This panel closes the control cabinet at the front of a router, low down between the legs. One person must be able to take it off for service. Heights are from the floor, x from the centre line; everything it screws to is flush in one upright plane.

- Legs: outer faces at x = ±715, M5 threads at x = ±685, z = 185 and 575.
- Cross tube: M5 threads at z = 133, x = -520, 0 and 520.
- The cabinet's open front is 4 mm behind that plane. It spans x = ±613 and z = 158 to 586, and has a flat roof. Its sides end in plain 3 mm edges, its roof and floor in rims 16 mm high. A foam strip, 12 x 6 before squeezing, must seal it against dust.
- A heavy plate begins at z = 590, above the panel.
- The panel needs its own earth connection, an M5 press-in stud reached from inside near x = 325, z = 287.

It carries no load but its own weight, and the machine vibrates.

A cover with one fold suits laser cutting and bending, so it is 2 mm DC01, powder coated. It measures 1410 x 483 and stops at z = 588, 2 mm under the plate above.

At about 11 kg (1410 x 483 x 2 mm³ plus the fold, at 7.85 g/cm³) it is awkward to hold up while starting fourteen screws. So the top edge is folded back into a ledge, 1200 wide and 40 deep. The ledge's underside is at z = 586, exactly the cabinet's roof, and it reaches 36 mm over it. The panel hangs there with all the screws out. Short reliefs at the ends of the fold leave the corners flat against the legs.

The flat back squeezes the 6 mm foam to 4 mm, a third, but with the legs' screws alone the top edge couldn't hold that: it would have none between x = -685 and 685. The foam pushes back with about 0.5 N/mm (12 mm at 0.04 N/mm²), which would bow the ledge by some 3 mm over those 1370 mm. The two would settle with the foam at about 5 mm in the middle, half the squeeze, and dust could get in. So three more M5 screws, at z = 577 and x = -560, 0 and 560, go into nuts fixed behind the cabinet's top rim, each with a 4 mm spacer let into the foam. They leave 560 mm at most between screws, and as the ledge's bow goes with the fourth power of that span, it falls to about 0.1 mm. The bottom and sides have no fold, and the same push would bow the sheet there by up to 3 mm between screws 520 and 390 mm apart. So they have four more screws, at z = 133, x = -260 and 260, and at z = 380, x = -640 and 640, into M5 threads in the cross tube and the legs. That halves the spans, and as the bow of a wide sheet under such a line of foam goes with about the cube of the span, it falls to an eighth, some 0.4 mm. The foam then stays within about 4.4 mm, squeezed by at least a quarter. The cabinet's designer is asked for the three M5 nuts in the top rim, and the frame's designer for the four M5 threads, two in the cross tube and one in each leg, all in line with these holes. Screw holes are 6.5 mm for M5, because the threads sit in a welded frame and in the cabinet screwed to it. A 5 mm hole takes the earth stud.

CAD program (build123d, mm):

```python
"""Front panel. Its top edge is folded back into a ledge, by which it hangs on the cabinet's roof while the screws are out."""

from build123d import *

RIGHT = (1, 0, 0)
BACK = (0, 1, 0)
FRONT = (0, -1, 0)
UP = (0, 0, 1)
PANEL_HOLE = {5: 6.5, 6: 7.5}  # wide enough for the tolerance of folded, welded and long jig-drilled work


def both(half, middle=0):
    """Two values, one to each side of a middle."""
    return (middle - half, middle + half)


def row(count, pitch, middle=0):
    """Evenly spaced values about a middle."""
    return tuple(middle + (k - (count - 1) / 2) * pitch for k in range(count))


def grid(*axes):
    """The points at all the given x, y and z."""
    xs, ys, zs = (a if isinstance(a, tuple) else (a,) for a in axes)
    return [(x, y, z) for x in xs for y in ys for z in zs]


TIE_Z = 133
PANEL_W, PANEL_T, PANEL_Z = 1410, 2, (105, 588)
LEDGE_W, LEDGE_D = 1200, 40
LEG_SCREW_X, LEG_SCREW_Z, PANEL_TIE_X = 685, (185, 575), row(3, 520)
PANEL_SCREWS = grid(both(LEG_SCREW_X), -PANEL_T, LEG_SCREW_Z) + grid(PANEL_TIE_X, -PANEL_T, TIE_Z)
SEAL_SCREWS = grid(row(3, 560), -PANEL_T, 577) + grid(both(260), -PANEL_T, TIE_Z) + grid(both(640), -PANEL_T, 380)  # keep the foam squeezed between the others
PANEL_EARTH = (325, 0, 287)


def block(xs, ys, zs, mode=Mode.ADD):
    with Locations((sum(xs) / 2, sum(ys) / 2, sum(zs) / 2)):
        Box(xs[1] - xs[0], ys[1] - ys[0], zs[1] - zs[0], mode=mode)


def facing(points, way):
    """A place at each point, its z along the way."""
    return [Plane(point, z_dir=way).location for point in points]


def boss(points, way, d, length, mode=Mode.ADD):
    with Locations(facing(points, way)):
        Cylinder(d / 2, length, align=(Align.CENTER, Align.CENTER, Align.MIN), mode=mode)


def hole(points, way, d, depth):
    boss(points, way, d, depth, Mode.SUBTRACT)


def outline(corners, plane=Plane.XY):
    """A sketch through corners (u, v) or (u, v, radius)."""
    with BuildSketch(plane) as shape:
        with BuildLine():
            Polyline([corner[:2] for corner in corners], close=True)
        make_face()
        for u, v, radius in (corner for corner in corners if len(corner) == 3):
            fillet(shape.vertices().sort_by_distance((u, v, 0))[0], radius)
    return shape.sketch


def prism(corners, axis, span, mode=Mode.ADD):
    """An outline in (y, z), (x, z) or (x, y), extruded over a span of the third axis."""
    plane, way = {"x": (Plane.YZ.offset(span[0]), RIGHT), "y": (Plane.XZ.offset(-span[0]), BACK), "z": (Plane.XY.offset(span[0]), UP)}[axis]
    extrude(outline(corners, plane), span[1] - span[0], dir=way, mode=mode)


def oblong(us, vs, *radius):
    return [(u, v, *radius) for u, v in ((us[0], vs[0]), (us[1], vs[0]), (us[1], vs[1]), (us[0], vs[1]))]


def folded(path, t):
    """The section of a sheet that lies left of the path, with an inside bend radius of one thickness."""
    points = [Vector(point) for point in path]
    ways = [(b - a).normalized() for a, b in zip(points, points[1:])]
    near, far = [], []
    for point, before, after in zip(points, ways[:1] + ways, ways + ways[-1:]):
        mitre = Vector(UP).cross(before + after) * (t / (1 + before.dot(after)))
        turn = before.cross(after).Z
        radii = ((), ()) if abs(turn) < 1e-9 else ((2 * t,), (t,)) if turn > 0 else ((t,), (2 * t,))
        near.append((point.X, point.Y, *radii[0]))
        far.append((point.X + mitre.X, point.Y + mitre.Y, *radii[1]))
    return near + far[::-1]


with BuildPart() as piece:
    top, relief = PANEL_Z[1], 3 * PANEL_T
    prism(oblong(both(PANEL_W / 2), PANEL_Z, 5), "y", (-PANEL_T, 0))
    block(both(LEDGE_W / 2 + 2 * PANEL_T), (-PANEL_T, 0), (top - relief, top), Mode.SUBTRACT)
    prism(folded([(LEDGE_D, top), (-PANEL_T, top), (-PANEL_T, top - relief)], PANEL_T), "x", both(LEDGE_W / 2))
    hole(PANEL_SCREWS + SEAL_SCREWS, BACK, PANEL_HOLE[5], PANEL_T)
    hole([PANEL_EARTH], FRONT, 5, PANEL_T)

result = piece.part
```
